A wheelbarrow's wheel turns on two ball bearings between two steel brackets. The fixed axle inside them is wanted.

- Datum: the middle of the wheel. The brackets' inner faces are 64 mm to each side.
- An M10 bolt runs through brackets and axle and clamps them together, so that the axle stands still.
- The bearings have a 20 mm bore and their middles are 36 mm to each side. They must slide on by hand.
- The hub with its bearings and spacers is 126.4 mm wide over the spacers' outer ends and must stay free when the bolt is tight.
- The wheel has to slip between the coated brackets before clamping.
- Worst load on the wheel: 2.7 kN.
- Wet and gritty; 20,000 a year.

Clamping by a bolt makes this a thick tube, with a bore of 10.4 mm for the M10 shank. It is structural steel S355.

The length lies between two limits. At 127.4 mm it is 1 mm longer than hub, bearings and spacers, so the brackets close on the axle and not on the wheel. It is also 0.6 mm shorter than the gap, which lets the wheel in past the paint.

Each bearing puts half of 2.7 kN on the axle, 27.7 mm from its end. That gives 1,350 x 27.7/723 = 52 MPa, so the tube has plenty in hand and spares the bolt the bending.

The outside is ground to 19.96 mm so that the bearings slide on, and a thin zinc plating keeps rust from locking them there.

The part in CadQuery (millimetres):

```python
"""Axle. It lies along z with one end at the origin; the middle of the wheel is at z = 63.7."""

import cadquery as cq

OVAL_W = 20
RAIL_X = 78
AXLE_D = 20
AXLE_BORE = 10.4
AXLE_FIT = 0.04
FORK_PLAY = 0.6  # lets the wheel in between the coated brackets, until the bolt draws them in
BRACKET_T = 4
FORK_W = 2 * (RAIL_X - OVAL_W / 2 - BRACKET_T)
AXLE_L = FORK_W - FORK_PLAY
outside = AXLE_D - AXLE_FIT
bore = AXLE_BORE
length = AXLE_L

result = (
    cq.Workplane("XY")
    .circle(outside / 2)
    .circle(bore / 2)
    .extrude(length)
)
```
